The pilot's camera sits in the nose of a small quadcopter, and this part holds it on the deck. Datum is the deck's top, midway between two M3 screws that come up from below at y = ±14; x runs aft. The camera is 14 mm wide and 14 high, weighs 3.5 g, and has an M2 thread 4 mm deep in each side. The axis of these threads lies at x = 2.5, 14 mm above the deck. The deck's front edge is 5 mm ahead of the screws. Pillars 6 mm across stand 8 mm behind each screw, and a plate lies 25 mm above the deck. Hard landings load the camera with about 2 N. One goes on each of 50 aircraft a year.

With only 2 N to carry, the neighbours shape this bracket more than strength does. It is a fork in PA12, printed from powder, since 50 a year would not repay a mould.

Two cheeks hold the camera by its side threads. They are 2 mm thick, so an M2 x 5 screw reaches 3 mm into the camera's 4 mm of thread. They narrow from a 9 mm base to a 6 mm round at the top.

The base is 6 mm thick. That takes a threaded insert of 5 mm in each 4 mm hole, and leaves 1 mm under the camera. The ears are rounds of 8 mm about the screws: they stay 1 mm inside the deck's front edge and 1 mm clear of the pillars behind.

The model, in build123d:

```python
"""Camera bracket. The brief's datum lies at x = -49, y = 0, z = 0 here."""

from build123d import *

ON = (Align.CENTER, Align.CENTER, Align.MIN)


def pair(x, y):
    return [(x, -y), (x, y)]


ARM_T = 4
M3_INSERT = 4
PLATE_T = 1.5
STANDOFF_Y = 14
DECK_Z = ARM_T + PLATE_T
BRACKET_HOLES = pair(-49, STANDOFF_Y)  # for the two screws that come up through the deck
CAMERA_W = 14
CAMERA_X = -46.5
CAMERA_Z = DECK_Z + 14
BRACKET_X, BRACKET_BASE_T, BRACKET_EAR_D, CHEEK_T = (-49.5, -40.5), 6, 8, 2
TAP_CLEAR = 2.4

length, middle, axis_z = BRACKET_X[1] - BRACKET_X[0], sum(BRACKET_X) / 2, CAMERA_Z - DECK_Z
with BuildPart() as bracket:
    with BuildSketch(Plane.XZ):
        with Locations((middle, BRACKET_BASE_T / 2)):
            Rectangle(length, BRACKET_BASE_T)
        with Locations((CAMERA_X, axis_z)):
            Circle(3)
        make_hull()
        with Locations((CAMERA_X, axis_z)):
            Circle(TAP_CLEAR / 2, mode=Mode.SUBTRACT)
    extrude(amount=CAMERA_W / 2 + CHEEK_T, both=True)
    with Locations((middle, 0, BRACKET_BASE_T)):
        Box(2 * length, CAMERA_W, 2 * axis_z, align=ON, mode=Mode.SUBTRACT)
    with BuildSketch():
        SlotCenterPoint((BRACKET_HOLES[0][0], 0), BRACKET_HOLES[1], BRACKET_EAR_D)
    extrude(amount=BRACKET_BASE_T)
    with Locations(*BRACKET_HOLES):
        Hole(M3_INSERT / 2)

result = bracket.part
```
